A pool robot's lifting handle ends on each side in a 14 mm pin that slides ±39.5 mm along a level slot, and this thumb-operated piece must lock the pin in the middle or at either end. Taking the slot's centre as datum, it moves up and down between guides 80.4 mm apart, in a space 16.5 mm deep behind the wall; the pin has a 2 mm thick flange, 20 x 18 mm, starting 5.3 mm behind the wall's inner face. Above the slot a rail stands on the back of the wall, 5 mm deep from 7 mm up, and 13.5 mm deep from 9 to 12 mm up. The roof's underside, 33 mm up, stops the piece against its spring. The thumb reaches in through a notch 34.7 mm wide that is open at the top, 36 mm up, with its floor 12 mm up; a 12 mm spring pushes from 13 mm below with 5 to 13 N. A folded handle can drag the pin along the slot with 105 N, under chlorinated water. 40,000 a year.

The piece slides, wets and takes knocks, so it is acetal, which runs on plastic without grease. One moulding joins a thumb button, a back plate and a comb.

The comb is 3 mm thick and stands in front of the pin's flange. A 14.3 mm notch holds the pin in the middle; at either end of the slot, the pin lies outside the comb's edge, 31 mm from the centre. The comb's top is 4 mm above the pin's axis. The pin reaches 7 mm below it, so 11 mm of travel would only just free it; the button has the full 12 mm down to the notch's floor.

The back plate runs 80 mm wide between the guides, which take the pull. A shelf under the comb meets the spring, with a small rib on each side of it. The back of the comb is formed by a finger of the mould that reaches through a window in the back plate, so no slide is needed. Ribs across the button give a wet thumb its hold.

The part in build123d (millimetres):

```python
"""Catch. A button, a back plate and a comb; pressing the button drops the comb under the pin.

The slot's centre lies at y = 0, z = 199. y runs along the slot, z up, and x out through the wall, whose inner face is at x = 173.5.
"""

from math import radians, tan
from build123d import *

WALL = 3
DRAFT, FINE, SHUT = 1, 0.6, 3  # degrees; the last where a mould's halves shut on each other
COVE = 1.2
CAP_X = 157
PLATE_IN = CAP_X
TOWER_X = 176.5
TOWER_Z = 235
PIVOT_Z = 199
NOTCH_Y, NOTCH_Z = 17, 211
SLIDER_D = 14
COMB_Y, COMB_BACK, COMB_X, COMB_Z = 31, 168.4, 171.4, 203
CATCH_Y, CATCH_TRAVEL = 40, 12
SHELF_Z = 186
SPRING_D = 12
CUT = Mode.SUBTRACT


def lean(depth, angle=FINE):
    return depth * tan(radians(angle))


def side(x, way=1):
    """A plane square to x; its sketches are drawn in (y, z)."""
    return Plane((x, 0, 0), x_dir=(0, way, 0), z_dir=(way, 0, 0))


def level(z, way=1):
    return Plane((0, 0, z), x_dir=(1, 0, 0), z_dir=(0, 0, way))


def drafted(outline, plane, depth, angle=DRAFT):
    """The outline, drawn out from the plane, narrowing by the draft."""
    return plane * Solid.extrude_taper(outline.face(), (0, 0, depth), angle)


def figure(*points, radii=()):
    """A polygon; radii lists (corner number, radius)."""
    clockwise = sum((b[0] - a[0]) * (b[1] + a[1]) for a, b in zip(points, points[1:] + points[:1])) > 0
    with BuildSketch() as outline:
        Polygon(*(points[::-1] if clockwise else points), align=None)
        for corner, radius in radii:
            fillet(outline.vertices().sort_by_distance(points[corner])[0], radius)
    return outline.face()


def mirrored(*half, radii=()):
    """A polygon from its right half."""
    return figure(*half, *[(-y, z) for y, z in reversed(half)], radii=[*radii, *[(-1 - k, r) for k, r in radii]])


def oblong(length, width, radius, at=(0, 0)):
    with BuildSketch() as outline:
        with Locations(at):
            RectangleRounded(length, width, radius)
    return outline.sketch


def rib(length, height, thickness=1.8):
    """A drafted rib along x that stands on z = 0."""
    with BuildSketch() as outline:
        Rectangle(length, thickness)
    return drafted(outline.sketch, Plane.XY, height, FINE)


def catch_taper():
    """The room behind a catch's comb, which widens toward the window in its back plate"""
    back, half, top = PLATE_IN + 0.3, COMB_Y + 0.9, COMB_Z + 0.9
    return drafted(mirrored((half, SHELF_Z - 2), (half, top)), side(back), COMB_X - back, SHUT)


back, shelf_top, button = PLATE_IN + 0.3, SHELF_Z + 2.2, NOTCH_Z + CATCH_TRAVEL
shoulder, high = TOWER_Z - WALL - 0.15, TOWER_Z - 0.2 - button
rise = lean(COMB_X - back)
with BuildPart() as catch:
    extrude(side(back) * mirrored((CATCH_Y, SHELF_Z), (CATCH_Y, 212), (23, shoulder), radii=[(1, 6)]), 2.2)
    add(catch_taper().split(level(shelf_top)), mode=CUT)
    with BuildPart():
        extrude(Plane.XZ * figure((back, SHELF_Z), (COMB_X, SHELF_Z + rise), (COMB_X, shelf_top + rise), (back, shelf_top)), CATCH_Y, both=True)
        add(catch_taper(), mode=Mode.INTERSECT)
    with BuildSketch(side(COMB_X)):
        add(mirrored((COMB_Y, SHELF_Z + 1), (COMB_Y, COMB_Z), radii=[(1, 1)]))
        with Locations((0, PIVOT_Z + 5)):
            SlotCenterToCenter(10, SLIDER_D + 0.3, rotation=90, mode=CUT)
    extrude(amount=COMB_BACK - COMB_X)
    fillet(catch.edges().filter_by(Axis.Y).sort_by_distance((COMB_BACK, 0, shelf_top))[0], COVE)
    with Locations(side(back)), Locations(*[Location((way * (SPRING_D / 2 + 1.3), SHELF_Z - 2), 90) for way in (1, -1)]):
        add(rib(6, COMB_X - back))
    with BuildPart():
        add(drafted(oblong(2 * NOTCH_Y - 0.6, high, 0.8, (0, button + high / 2)), side(back), TOWER_X - 0.6 - back, FINE))
        with BuildSketch(Plane.XZ):  # the rounded, ribbed face for the thumb
            with Locations((TOWER_X - 0.6, TOWER_Z)):
                Rectangle(12, 12)
                with Locations((-6.2, -6.5)):
                    Circle(6.3, mode=CUT)
        extrude(amount=NOTCH_Y, both=True, mode=CUT)
        with Locations(*[(TOWER_X - 0.9 - 0.09 * max(k - 2, 0) ** 2 * 2.6, 0, button + 1.6 + 1.8 * k) for k in range(5)]):
            Cylinder(0.65, 2 * NOTCH_Y - 4, rotation=(90, 0, 0))
    with BuildPart(mode=CUT):
        add(drafted(oblong(2 * NOTCH_Y - 4.6, high - 4, COVE + 0.4, (0, button + high / 2)), side(back), TOWER_X - 4.2 - back))
        fillet(faces().sort_by(Axis.X)[-1].edges(), COVE)

result = catch.part
```
